Two pulleys and their belts on the outside of a mower's end plate need a wall round them, which a flat outer face will close. Take the lower pulley's axis as datum. Over its belts the lower pulley is 56 mm in radius; the upper one, 273 mm away, is 93 mm and can move 12 mm further off as the belts wear. Both reach 63 mm out from the plate. The face is welded to the wall's outer edge and bolted to a post 72 mm tall, which holds the wall along the line of the two axes. Two 10 mm pegs on the plate, 100 mm either side of the upper axis, must stop the wall from turning. Round the upper axis the plate ends at 120 mm radius. Grass, rain and knocks are usual; 1,000 a year.

A single strip can follow both pulleys, so the wall is 1.9 mm DC01, rolled to an egg-shaped loop and closed by one welded seam. The seam lies on a straight side, where the ends meet flat.

The outside radii are 76 mm below and 108 mm above. Inside, that leaves 18 mm round the lower pulley. The upper one has 13 mm with new belts but only 1.3 mm at the end of its travel, so worn belts must be replaced there. A larger loop would soon run off the plate, whose edge is just 12 mm outside the rim.

The pegs' outer sides reach 105 mm from the upper axis, 1 mm inside the wall, so they locate it without being hard to find.

The strip is 72 mm deep, like the post. The face then seats on both, and the pulleys clear it by 9 mm.

The model, in FreeCAD:

```python
"""Cover rim."""

import math

import FreeCAD as App
import Part
from FreeCAD import Vector

THIN = 1.9
CENTRES = 273


def polar(r, angle, about=Vector(0, 0, 0)):
    return about + Vector(r * math.cos(math.radians(angle)), r * math.sin(math.radians(angle)), 0)


COVER_R = (76, 108)
COVER_DEPTH = 72
LEAN = math.degrees(math.asin((COVER_R[1] - COVER_R[0]) / CENTRES))  # of the straight sides


def oval(low, high):
    """The convex outline round the low and high circles."""
    top = Vector(0, CENTRES, 0)
    low_right, low_left = polar(low, -LEAN), polar(low, 180 + LEAN)
    high_right, high_left = polar(high, -LEAN, top), polar(high, 180 + LEAN, top)
    outline = Part.Wire([
        Part.LineSegment(low_right, high_right).toShape(),
        Part.Arc(high_right, Vector(0, CENTRES + high, 0), high_left).toShape(),
        Part.LineSegment(high_left, low_left).toShape(),
        Part.Arc(low_left, Vector(0, -low, 0), low_right).toShape(),
    ])
    return Part.Face(outline)


rim = oval(*COVER_R).extrude(Vector(0, 0, COVER_DEPTH))
rim = rim.cut(oval(COVER_R[0] - THIN, COVER_R[1] - THIN).extrude(Vector(0, 0, COVER_DEPTH)))

# the welded seam
seam = Part.makeBox(
    4 * THIN, 0.5, COVER_DEPTH,
    Vector(COVER_R[0] - 2 * THIN, CENTRES / 2 - 0.5 / 2, 0),
)
seam.rotate(Vector(0, 0, 0), Vector(0, 0, 1), -LEAN)

result = rim.cut(seam)
Part.show(result)
```
